Where a tilting X-ray detector joins its arm, gears and a motor need a smooth casing. It is split on the vertical plane through the tilt axis; this part is the half that faces away from the tube. It turns with the detector. We make 120 a year.

Measure along the tilt axis from the face of the slide's cover, which stands still.
- 0 to 245 mm: a fixed arm tube, Ø88 mm, inside the casing.
- 262 to 358 mm: a motor 60 mm square, its centre 81 mm above the axis, with a plug 10 mm higher.
- A bracket whose side face lies 80 mm from the split plane, with two M4 threads at 362 mm, 40 mm above and below the axis.
- 373 to 387 mm: a gear wheel, Ø138 mm, on the axis. It stands still, and a pinion runs round it.
- 398 mm: the detector's housing begins, about 420 mm high. On this side it reaches only 63 mm from the split plane.

A 35 mm hose enters from below at 305 mm, on the split plane. Patients may brush against the casing.

The casing has to grow from a round arm to a tall housing, so it is a horn: 106 mm high at the arm, 420 mm at the detector, 394 mm long. I vacuum-form this half from 5 mm ABS sheet. With its end walls the form has about 1.8 times the area of the sheet it is drawn from, which leaves a wall of about 3 mm. The small end of the formed piece is trimmed off; at the large end the trim leaves a lip.

At the small end the inside has 49 mm radius, 5 mm clear of the fixed tube. Gaps of 2 mm to the slide's cover and to the detector's housing let it turn and allow for trimming.

At the large end the casing's inside lies 80 mm from the split plane and the housing reaches only 63 mm. An end trimmed right off would leave a slot 17 mm wide, which lets fingers in to the gear wheel, 9 mm behind it. So the forming tool stops at this end, with the outside of the formed end wall at 396 mm, and the trim leaves a lip of that wall, from the flat inward to 60 mm from the split plane. The lip covers the slot and stays 6 mm clear of the wheel. I draw it straight; 2° of draft on the tool takes up to 0.8 mm of that.

The horn would bulge to 86 mm from the split plane, but I flatten it at 83 mm. There it lies on the bracket's side face, and two M4 screws hold it through 4.5 mm holes.

The edge stops 0.2 mm short of the split plane, which makes a 0.4 mm seam with the other half. Formed parts scatter more than that, so some edges will need trimming by hand. Half of a 40 mm hole lets the hose in.

The model, in build123d:

```python
"""Rear fairing. The tilt axis is the y axis, and x = 0 is the split plane, with the tube toward +x. The face of the slide's cover lies at y = -165, and the detector toward -y."""

import functools
import math
from build123d import *

X, Y, Z = Vector(1, 0, 0), Vector(0, 1, 0), Vector(0, 0, 1)
CUT = Mode.SUBTRACT
CLEAR = {3: 3.4, 4: 4.5, 5: 5.5, 6: 6.6, 8: 9, 10: 11, 12: 13.5}  # ISO 273 medium
WALL = 3  # of all plastic covers
SEAT_Z = -113
TILT_Y = -410
DETECTOR_BACK = 80
BRACKET_T = 8
FAIRING = [(-167, 52, 53), (-211, 52, 55), (-255, 54, 62), (-299, 58, 76), (-343, 63, 98), (-387, 70, 125), (-431, 78, 152), (-475, 84, 177), (-519, 86, 196), (-561, 86, 210)]
FAIRING_SCREW_Z = 40
FAIRING_LIP = 60  # from the split plane to the lip's edge; the detector's housing reaches 63


def at(point, z_dir=Z, x_dir=None):
    """A place at point, with its z along z_dir."""
    z_dir = Vector(z_dir).normalized()
    return Location(Plane(Vector(point), x_dir or (Y if abs(z_dir.X) > 0.9 else X), z_dir))


def sketch(plane, corners):
    """An outline through corners (u, v) or (u, v, radius)."""
    with BuildSketch(plane) as outline:
        with BuildLine():
            Polyline(*[c[:2] for c in corners], close=True)
        make_face()
        for radius in {c[2] for c in corners if len(c) > 2 and c[2]}:
            spots = [c[:2] for c in corners if len(c) > 2 and c[2] == radius]
            fillet([v for v in outline.vertices() if any(math.dist((v.X, v.Y), s) < 1e-4 for s in spots)], radius)
    return outline.sketch


def prism(plane, corners, start, end, mode=Mode.ADD):
    extrude(sketch(plane.offset(start), corners), amount=end - start, dir=plane.z_dir, mode=mode)


def rods(d, points, way, length, mode=Mode.ADD):
    with Locations(*[at(p, way) for p in points]):
        Cylinder(d / 2, length, align=(Align.CENTER, Align.CENTER, Align.MIN), mode=mode)


def holes(d, points, way, depth):
    rods(d, points, way, depth, CUT)


def shell(form):
    """A cover of even wall; form(wall) gives its body."""
    add(form(0))
    add(form(WALL), mode=CUT)


FAIRING_HOSE = -470
TILT_SEAT_Y = TILT_Y + SEAT_Z
FAIRING_SCREW_Y = {1: TILT_SEAT_Y - 28, -1: TILT_SEAT_Y - BRACKET_T / 2}


@functools.cache
def fairing_form(wall, past=0):
    """A horn that flares from the slide to the detector, flat where it is screwed on; its room runs past both ends, save for the lip at the detector, and its tool past the small end."""
    rows = [(2 * FAIRING[0][0] - FAIRING[1][0], *FAIRING[0][1:]), *FAIRING, (2 * FAIRING[-1][0] - FAIRING[-2][0], FAIRING[-1][1], FAIRING[-1][2] + 12)]
    with BuildPart() as body:
        for before, (y, w, h), after in zip(rows[:1] + rows, rows, rows[1:] + rows[-1:]):
            slope = (after[2] - before[2]) / (after[0] - before[0])
            with BuildSketch(Plane.XZ.offset(-y)):
                SlotOverall(2 * (h - wall * math.hypot(1, slope)), 2 * (w - wall), rotation=90)
        loft()
        flat, room, past, end = DETECTOR_BACK + WALL - wall, 4 * wall, past + 4 * wall, FAIRING[-1][0]
        ends = [(0, end - 2 * room), (flat, end - room), (flat, FAIRING[0][0] + past), (0, FAIRING[0][0] + 2 * past)]
        prism(Plane.XY, ends + [(-x, y) for x, y in ends[2:0:-1]], -300, 300, Mode.INTERSECT)
        if wall:  # the room leaves a lip of the end wall, which keeps fingers from the gear wheel
            prism(Plane.XY, [(-flat - 10, end - 3 * room), (-FAIRING_LIP, end - 3 * room), (-FAIRING_LIP, end + wall), (-flat - 10, end + wall)], -300, 300, CUT)
    return body.part


side = -1

with BuildPart() as part:
    shell(fairing_form)
    split(bisect_by=Plane((side * 0.2, 0, 0), z_dir=side * X))
    holes(40, [(0, FAIRING_HOSE, -120)], -Z, 100)
    holes(CLEAR[4], [(side * (DETECTOR_BACK + WALL), FAIRING_SCREW_Y[side], s * FAIRING_SCREW_Z) for s in (-1, 1)], -side * X, WALL)

result = part.part
```
